We need the body of a small gas spring strut. It holds nitrogen at up to 61 bar at 80 °C, in a damp cab.

Measure from the outer face of the rod guide. The guide is 13 mm in diameter and 6 mm long, with a 1 mm radius on its outer edge. Behind it come a 4 mm seal for a 13 mm bore and a loose spacer, 12.7 mm by 2 mm. The seal wants 0.3 to 0.9 mm of end play. The gas pushes this stack outward with 640 N, and the tube must hold it. A 6 mm rod slides through.

A 12.4 mm steel washer on the rod must stop with its outer face at 16.2 mm, under 132 N plus a lid's momentum. At 85.5 mm the tube meets a cap with a 15 mm rim and a 12.9 mm plug, gas-tight. Everything else goes in from the mouth. 100,000 a year.

The seal and the cap's rim fix a 13 mm bore and a 15 mm outside, so the wall is 1 mm. At 61 bar the hoop stress is 6.1 x 13 / 2 = 40 MPa. Drawn S235 tube yields at 235 MPa, welds to the cap and is ductile enough to form.

All the inner parts enter from the mouth, so both holding features are formed afterwards. The mouth is rolled in to a 9 mm opening, tight on the guide's 1 mm radius. The 640 N shears a ring of 13π x 1 mm at 16 MPa. It bears about 1 mm in from the bore, so it also bends the lip, at 640 x 1 x 6 / (13π x 1²) = 94 MPa, still well under yield. The rod keeps 1.5 mm of clearance all round.

Six round dimples, 0.8 mm deep and centred 14.5 mm from the guide's face, reach in to 11.4 mm diameter. They overlap the washer by 0.5 mm a side and stop it at 16.2 mm. Their other flank holds the spacer and leaves the seal 0.6 mm of play. Paint goes on last, since forming would crack it.

The part in CadQuery (millimetres):

```python
"""Pressure tube. Along z from the mouth, as dimpled and rolled. The rod guide's outer face is at z = 1."""

import cadquery as cq

TUBE_D, TUBE_L = 15, 86.5
WALL = 1
BORE = TUBE_D - 2 * WALL
LIP_R = 2
LIP_D = 9
DIMPLES, DIMPLE_AT, DIMPLE_R, DIMPLE_DEPTH = 6, 15.5, 2, 0.8
DIMPLE_CENTRE = TUBE_D / 2 - DIMPLE_DEPTH + DIMPLE_R
CHAMFER = 0.3  # breaks the lip's edge next to the guide


def dimples(radius):
    """The ring of balls that forms the dimples."""
    return (
        cq.Workplane("XY", origin=(0, 0, DIMPLE_AT))
        .polarArray(DIMPLE_CENTRE, 90, 360, DIMPLES)
        .sphere(radius)
    )


bore = (
    cq.Workplane("XZ")
    .lineTo(LIP_D / 2, 0)
    .lineTo(LIP_D / 2, WALL - CHAMFER)
    .lineTo(LIP_D / 2 + CHAMFER, WALL)
    .lineTo(BORE / 2 - (LIP_R - WALL), WALL)
    .tangentArcPoint((LIP_R - WALL, LIP_R - WALL))
    .lineTo(BORE / 2, TUBE_L)
    .lineTo(0, TUBE_L)
    .close()
    .revolve(360, (0, 0, 0), (0, 1, 0))
    .cut(dimples(DIMPLE_R + WALL))
)
tube = (
    cq.Workplane("XY")
    .circle(TUBE_D / 2)
    .extrude(TUBE_L)
    .faces("<Z")
    .edges()
    .fillet(LIP_R)
    .cut(bore)
    .cut(dimples(DIMPLE_R))
)

result = tube
```
